- Presses a robot's front hatch lid onto its foam seal, one block at each side of the lid's rear edge. The front edge is hooked.
- Datum: the point midway between the block's two screws, on top of the lid.
- Screws: M6, button head, 7.5 mm ahead of and behind the datum. Their threads start 3.3 mm below the lid's top, in a deck 12.7 mm thick. The lid is 1.9 mm aluminium sheet. At each screw it lies on a washer 13 mm across and 1.4 mm thick, which sets the foam's squeeze.
- A fixed plate stands 21 mm behind. The lid's outer edge is 21 mm outboard, and its rear edge 14 mm behind.
- The turret turns about an axis 206 mm behind and 190 mm inboard. It sweeps a radius of 254 mm from 17 mm above the lid, and 265 mm from 41 mm above.
- Outdoors, opened with hand tools.
- 60 a year.

The washers under the lid keep the screws from dimpling it: at 7 N m a screw pulls 5.8 kN, and even without the block its head would bear only 111 MPa on sheet that yields at about 190. The block holds the lid flat between and round the two screws. It measures 36 × 36 mm, which leaves 3 mm to the plate behind and 3 mm to the lid's outer edge. At the rear it overhangs the lid by 4 mm, so that it bears on about 32 × 36 mm.

The turret is the tight neighbour. The block's inner rear corner, rounded to 2 mm, lies 255.6 mm from the turret's axis, 1.6 mm outside the lower sweep. That is little, and it should be checked on each machine before the screws are tightened.

The block is 26.7 mm high. With 3.3 mm of button head on top it ends 30 mm above the lid, and the wider sweep passes 11 mm over it. M6 × 40 screws then reach 10 mm into the deck.

It is milled from 6061 bar, with two plain 6.6 mm holes. Left and right are the same part, and it can be turned end for end.

CAD program (build123d, mm):

```python
"""Corner block. x is forward and z up. Heights count from the ground under the robot: the brief's datum is at (0, 0, 403.3)."""

import functools
import math
from build123d import *

T2 = 1.9
GASKET = 1.4
PITCH = {3: 0.5, 4: 0.7, 5: 0.8, 6: 1, 8: 1.25, 10: 1.5, 12: 1.75}
TAP_DRILL = {3: 2.5, 4: 3.3, 5: 4.2, 6: 5, 8: 6.8, 10: 8.5, 12: 10.2}
CLEARANCE = {3: 3.4, 4: 4.5, 5: 5.5, 6: 6.6, 8: 9, 10: 11, 12: 13}
CAP, BUTTON, SUNK, HEX = "ISO4762", "ISO7380", "ISO10642", "ISO4017"
HEADS = {  # across, high, key
    CAP: {3: (5.5, 3, 2.5), 4: (7, 4, 3), 5: (8.5, 5, 4), 6: (10, 6, 5), 8: (13, 8, 6), 10: (16, 10, 8), 12: (18, 12, 10)},
    BUTTON: {3: (5.7, 1.65, 2), 4: (7.6, 2.2, 2.5), 5: (9.5, 2.75, 3), 6: (10.5, 3.3, 4), 8: (14, 4.4, 5)},
    SUNK: {3: (6.72, 1.86, 2), 4: (8.96, 2.48, 2.5), 5: (11.2, 3.1, 3), 6: (13.44, 3.72, 4), 8: (17.92, 4.96, 5), 10: (22.4, 6.2, 6)},
    HEX: {10: (16, 6.4, 0), 12: (18, 7.5, 0)},
}
UP = (0, 0, 1)
SIDES = (-1, 1)  # right, left
CUT = Mode.SUBTRACT


def facing(way, x=0, y=0, z=0):
    """A frame at a point, whose z axis points the given way."""
    return Location(Plane((x, y, z), x_dir=(0, 1, 0) if abs(way[0]) > 1e-6 else (1, 0, 0), z_dir=way))


def spot(frame, x=0, y=0, z=0):
    """A point of a frame, in the product."""
    return list((frame * Pos(x, y, z)).position)


class Screws:
    """Like screws: the points where their heads bear, the way the heads face, and the thickness that they clamp."""

    def __init__(self, standard, d, length, grip, way, points):
        self.standard, self.d, self.length, self.grip = standard, d, length, grip
        self.places = [facing(way, *p) for p in points] if way else points
        self.name = f"{standard} M{d}x{length}"

    def seen_from(self, frame):
        return [frame.inverse() * p for p in self.places]

    def clear(self, frame=Location(), sink=0, past=0):
        """Cuts the clearance holes, with their countersinks or counterbores, in a piece that stands at frame; in a curved wall they run on by past."""
        head, hole = HEADS[self.standard][self.d][0], CLEARANCE[self.d]
        if self.standard == SUNK:
            top = [(0, 0), (head, 0), (hole, (hole - head) / 2)]
        elif sink:
            top = [(0, sink), (math.ceil(head + 0.5), sink), (math.ceil(head + 0.5), 0), (hole, 0)]
        else:
            top = [(0, 0), (hole, 0)]
        holes(self.seen_from(frame), *top, (hole, -self.grip - past), (0, -self.grip - past))

    def tap(self, frame=Location(), through=0, beyond=2):
        """Cuts the tapped holes: blind, drilled so many pitches beyond the tap's tip, or through a wall of that thickness."""
        d, core, end = self.d, TAP_DRILL[self.d], -self.length - 2 * PITCH[self.d]
        floor = end - beyond * PITCH[d]
        rest = [(d, -self.grip - through), (0, -self.grip - through)] if through else [(d, end), (core, end), (core, floor), (0, floor - 0.3 * core)]
        holes(self.seen_from(frame), (0, -self.grip), (d, -self.grip), *rest)

    def threads(self, frame=Location(), through=0):
        """The same holes, as a bought unit lists them."""
        end = self.grip + through if through else self.length + 2 * PITCH[self.d]
        return [thread(self.d, spot(p, z=-self.grip), spot(p, z=-end)) for p in self.seen_from(frame)]


def thread(d, start, end, pitch=None, male=False):
    return {"male": male, "d": d, "pitch": pitch or PITCH[d], "from": list(start), "to": list(end)}


DECK_Z = 400
DECK_SCREW_Y = 190
FRONT_LID_TOP = DECK_Z + GASKET + T2
BLOCK_X, BLOCK_TOP = 356, 430
BLOCK_HOLES = [(-7.5, 0), (7.5, 0)]
BLOCK_SCREWS = Screws(BUTTON, 6, 40, BLOCK_TOP - DECK_Z, UP, [(BLOCK_X + x, s * DECK_SCREW_Y, BLOCK_TOP) for s in SIDES for x, _ in BLOCK_HOLES])


def outline(*corners):
    """A closed sketch through corners (u, v) or (u, v, radius)."""
    runs = []
    for before, corner, after in zip(corners[-1:] + corners[:-1], corners, corners[1:] + corners[:1]):
        p, radius = Vector(*corner[:2]), corner[2] if len(corner) > 2 else 0
        a, b = (Vector(*before[:2]) - p).normalized(), (Vector(*after[:2]) - p).normalized()
        half = math.radians(a.get_angle(b)) / 2
        runs.append([p + a * (radius / math.tan(half)), p + (a + b).normalized() * (radius / math.sin(half) - radius), p + b * (radius / math.tan(half))] if radius else [p])
    with BuildSketch(mode=Mode.PRIVATE) as sketch:
        with BuildLine():
            for run, following in zip(runs, runs[1:] + runs[:1]):
                if len(run) == 3:
                    ThreePointArc(*run)
                if (following[0] - run[-1]).length > 1e-6:
                    Line(run[-1], following[0])
        make_face()
    return sketch.sketch


def rect(u0, u1, v0, v1, radius=0):
    return outline((u0, v0, radius), (u1, v0, radius), (u1, v1, radius), (u0, v1, radius))


def discs(d, *centres):
    with BuildSketch(mode=Mode.PRIVATE) as sketch:
        with Locations(*centres or [(0, 0)]):
            Circle(d / 2)
    return sketch.sketch


def upright(sketch, z0, z1, mode=Mode.ADD):
    """Extrudes a sketch in (x, y) from z0 to z1."""
    extrude(Plane.XY.offset(z0) * sketch, z1 - z0, dir=UP, mode=mode)


def half_section(*rows):
    """A sketch through rows (diameter, z) or (diameter, z, chamfer), to be revolved about z."""
    points = []
    for before, row, after in zip(rows[-1:] + rows[:-1], rows, rows[1:] + rows[:1]):
        p = Vector(row[0] / 2, row[1])
        points += [p + (Vector(n[0] / 2, n[1]) - p).normalized() * row[2] for n in (before, after)] if len(row) > 2 else [p]
    return Plane.XZ * outline(*[(p.X, p.Y) for p in points])


def holes(places, *rows):
    """Cuts a hole of that half section at each place."""
    tool = revolve(half_section(*rows), Axis.Z, mode=Mode.PRIVATE)
    add([place * tool for place in places], mode=CUT)


@functools.cache
def make_corner_block():
    with BuildPart() as block:
        upright(rect(-18, 18, -18, 18, 2) - discs(CLEARANCE[BLOCK_SCREWS.d], *BLOCK_HOLES), FRONT_LID_TOP, BLOCK_TOP)
    return block.part


result = make_corner_block()
```
